Each undriven wheel of a rack shuttle turns with a stub axle in two ball bearings. Design that axle.

Positions along it count outward from the face to which the wheel's housing is bolted:

- Bearings 6004 (20 x 42 x 12 mm) at -34 to -22 and -5 to +7, with a spacer between their inner rings; the inner rings are pressed on.
- Wheel hub, bore 20 H7, from +9 to +34, with a 6 x 20 mm key centred at +21.
- A washer on the hub's outer face, held by an M8 screw that reaches 15 mm in.
- On some axles, a magnet ring with a 20 mm bore at -44 to -38; a sensor cap leaves room to -46.
- Load: 810 N at +24, when two wheels carry a loaded shuttle of 165 kg.
- No axial play in the bearings' inner rings.
- 1,200 a year, for a dry, dusty hall.

Everything on this axle is round and coaxial, so it is turned from bar. I take 42CrMo4 at about 30 HRC as sold, which needs no heat treatment afterwards.

The load stands 23 mm outside the outer bearing's middle: 810 x 23 = 18.6 N m. On a 20 mm section of 785 mm³ that is 24 MPa.

A collar, 26 mm across and 2 mm wide, separates wheel and bearing and gives both a shoulder. Behind the inner bearing, a groove 1.3 mm wide and 19 mm across takes a circlip, which secures the rings once they are pressed up to the collar.

The bearing length is 20.01 mm across, for the press fit. Both ends are 19.98 mm, so bearings and wheel slide on freely. The outer end stops 0.5 mm inside the hub's face, so the washer clamps the hub against the collar and not the axle. That end has an M8 thread, 17 mm deep, and one closed keyseat. The inner end runs to -44, for the magnet ring.

The model, in CadQuery:

```python
"""Idler axle."""

import math
import cadquery as cq

Z = cq.Vector(0, 0, 1)
LEAD_IN = 0.5
FIT = 0.02  # play of a located fit, off the shaft
PITCH = {3: 0.5, 4: 0.7, 5: 0.8, 6: 1.0, 8: 1.25, 12: 1.0}  # coarse, but M12 is fine
DRILL_POINT = 118
KEYS = {14: (5, 3.0, 2.3), 15: (5, 3.0, 2.3), 19: (6, 3.5, 2.8), 20: (6, 3.5, 2.8)}
KEY_L = 20
WHEEL_IN = 9
HUB_L = 25
AXLE_D = 20
FLANGE_T = 7
HOUSING_IN = -34
COLLAR_D = 26
CLIP_D = 19
CLIP_GROOVE = 1.3
IDLER_IN = -44
AXLE_OUT = WHEEL_IN + HUB_L - 0.5
WHEEL_KEY_AT = 21


def turned(profile):
    """Revolves a profile of (radius, z) about the z axis."""
    return cq.Workplane("XZ").polyline(profile).close().revolve(360, (0, 0), (0, 1))


def pilot_depth(size, depth):
    return depth + round(2 * PITCH[size] + 0.2, 1)


def tap_drill(size):
    return round(size - PITCH[size], 2)


def blind_thread(size, depth):
    core, deep = tap_drill(size) / 2, pilot_depth(size, depth)
    return turned([(0, 0), (size / 2, 0), (size / 2, -depth), (core, -depth), (core, -deep), (0, -deep - core / math.tan(math.radians(DRILL_POINT / 2)))])


def tap(body, size, depth, points, out):
    """Blind tapped holes in a face that looks along out."""
    hole = blind_thread(size, depth).val()
    for p in points:
        body = body.cut(cq.Workplane(obj=hole.moved(cq.Plane(origin=p, normal=out).location)))
    return body


def keyseats(body, shaft, length, places):
    """Closed keyseats on the +x side of a shaft along z."""
    width, depth, _ = KEYS[shaft]
    seats = (
        cq.Workplane("YZ")
        .workplane(offset=shaft / 2 - depth)
        .pushPoints([(0, z) for z in places])
        .slot2D(length, width, 90)
        .extrude(depth + 1)
    )
    return body.cut(seats)


end = IDLER_IN
keys = [WHEEL_KEY_AT]

c, seat, journal = LEAD_IN, (AXLE_D - FIT) / 2, (AXLE_D + FIT / 2) / 2
groove = HOUSING_IN - CLIP_GROOVE
axle = turned([(0, end), (seat - c, end), (seat, end + c), (seat, groove), (CLIP_D / 2, groove), (CLIP_D / 2, HOUSING_IN), (journal, HOUSING_IN), (journal, FLANGE_T),
               (COLLAR_D / 2, FLANGE_T), (COLLAR_D / 2, WHEEL_IN), (seat, WHEEL_IN), (seat, AXLE_OUT - c), (seat - c, AXLE_OUT), (0, AXLE_OUT)])
axle = keyseats(axle, AXLE_D, KEY_L, keys)
axle = tap(axle, 8, 17, [(0, 0, AXLE_OUT)], Z)

result = axle
```
